Design the short shaft that takes torque from a planet carrier into the second gear stage of a drum motor. The stage must reduce 4 to 1 between this shaft and a 72-tooth ring gear, through three planets on fixed pins.

Datum is the face of bearing 6002 that looks at those planets; positive runs through the bearing.

- Planets: 27 teeth, module 1, 20 degrees, on a 22.5 mm orbit, from -15.4 to -3.6.
- A fixed web with a 28 mm hole, from -3 to 0.
- Bearing: 15 mm bore, 0 to 9.
- Carrier hub: 12 mm bore, 9 to 23, for a 4 x 4 x 12 key. It must be held endways.
- Other shaft ends stand at -17 and 27.2.

It turns at about 695 rpm in oil and sees 14.7 Nm at starting. Life is 20,000 hours; 1,500 are needed yearly.

A 72-tooth ring and 4 to 1 give 18 teeth. Each of the three meshes carries 14.7 / (3 x 0.009) = 544 N at starting, on small teeth that meet three planets every turn. They are hobbed in 16MnCr5 and case-hardened; the seats are then ground.

Gear and shaft are one piece. The root circle is only 15.5 mm, so a 12 mm bore with a keyway 1.8 mm deep would break through at the tooth roots.

The bearing seat is 15.01 mm, just below that root circle, so the hob runs out over it freely. The teeth are 16 mm long and reach through the web to the bearing, where their ends serve as its shoulder.

Beyond the bearing an 11.98 mm seat takes the carrier's hub, with a closed keyway 2.5 mm deep and a circlip groove at 23 mm. The round left under the keyway is 9.5 mm: 16 x 14,700 / (pi x 9.5³) = 87 MPa, modest for this steel. The shaft ends at 25.3 mm, 1.9 mm short of its neighbour.

CAD program (CadQuery, mm):

```python
"""Second sun."""

import math
import cadquery as cq

SUN_BEARING = (15, 32, 9)
SMALL_KEY = (4, 4, 12, 2.5, 1.8)
K5 = 0.01
MODULE, PRESSURE_ANGLE, BACKLASH = 1, 20, 0.08
SUN_2 = 18
CELL = 13
HUB_BORE, HUB_L, CLIP_GROOVE, CLIP_SLOT, CLIP_END = 12, 14, 11.5, 1.1, 2.3  # keyed ends with a circlip
GEAR_COVER_WEB = 3
CHAMFER = 0.3


def polar(r, angle):
    return r * math.cos(math.radians(angle)), r * math.sin(math.radians(angle))


def spaced(count, first=0):
    return [first + 360 * i / count for i in range(count)]


def flanks(teeth, inner, outer, thicker):
    """For each tooth, its rising and its falling involute between two radii."""
    pitch, pressure = MODULE * teeth / 2, math.radians(PRESSURE_ANGLE)
    base = pitch * math.cos(pressure)
    start = max(base, inner)

    def half(r):
        roll = math.acos(base / r)
        return math.degrees((math.pi * MODULE / 2 + thicker) / 2 / pitch + math.tan(pressure) - pressure - math.tan(roll) + roll)

    radii = [start + (outer - start) * (i / 4) ** 1.5 for i in range(5)]
    side = [(inner, half(start))] * (inner < base) + [(r, half(r)) for r in radii]
    return [([polar(r, a - h) for r, h in side], [polar(r, a + h) for r, h in side[::-1]]) for a in spaced(teeth)]


def tip(teeth):
    return MODULE * (teeth + 2)


def gear(teeth):
    inner, outer = MODULE * (teeth / 2 - 1.25), tip(teeth) / 2
    sides = flanks(teeth, inner, outer, -BACKLASH)
    outline = cq.Workplane("XY").moveTo(*sides[0][0][0])
    for a, (up, down), (following, _) in zip(spaced(teeth), sides, sides[1:] + sides[:1]):
        outline = (
            outline.spline(up[1:], includeCurrent=True)
            .threePointArc(polar(outer, a), down[0])
            .spline(down[1:], includeCurrent=True)
            .threePointArc(polar(inner, a + 180 / teeth), following[0])
        )
    return outline.close()


def shaft_keyway(d, key, z):
    side = cq.Plane(origin=(d / 2 - key[3], 0, z), xDir=(0, 0, 1), normal=(1, 0, 0))
    return cq.Workplane(side).slot2D(key[2], key[0]).extrude(key[1])


HUB_SEAT = HUB_BORE - 0.02


def keyed_end(shoulder, face):
    """Seat for a keyed hub from a shoulder to the hub's outer face, then circlip groove and tip."""
    end = face + CLIP_END
    return [(HUB_SEAT, shoulder), (HUB_SEAT, face), (CLIP_GROOVE, face), (CLIP_GROOVE, face + CLIP_SLOT),
            (HUB_SEAT, face + CLIP_SLOT), (HUB_SEAT, end - CHAMFER), (HUB_SEAT - 2 * CHAMFER, end), (0, end)]


SUN_2_W, SUN_2_SHOULDER = CELL + GEAR_COVER_WEB, SUN_BEARING[2] - 0.2
SUN_2_KEY = SUN_BEARING[2] + HUB_L / 2
SUN_2_SEAT = SUN_BEARING[0] + K5
# corners (diameter, z)
SUN_2_SHANK = [(SUN_2_SEAT, 0), (SUN_2_SEAT, SUN_2_SHOULDER - CHAMFER), (SUN_2_SEAT - 2 * CHAMFER, SUN_2_SHOULDER)] + keyed_end(SUN_2_SHOULDER, SUN_BEARING[2] + HUB_L)

shank = (
    cq.Workplane("XZ")
    .polyline([(0, 0)] + [(d / 2, z) for d, z in SUN_2_SHANK])
    .close()
    .revolve(360, (0, 0), (0, 1))
)
sun = (
    gear(SUN_2)
    .extrude(-SUN_2_W)
    .union(shank)
    .cut(shaft_keyway(HUB_BORE, SMALL_KEY, SUN_2_KEY))
)

result = sun
```
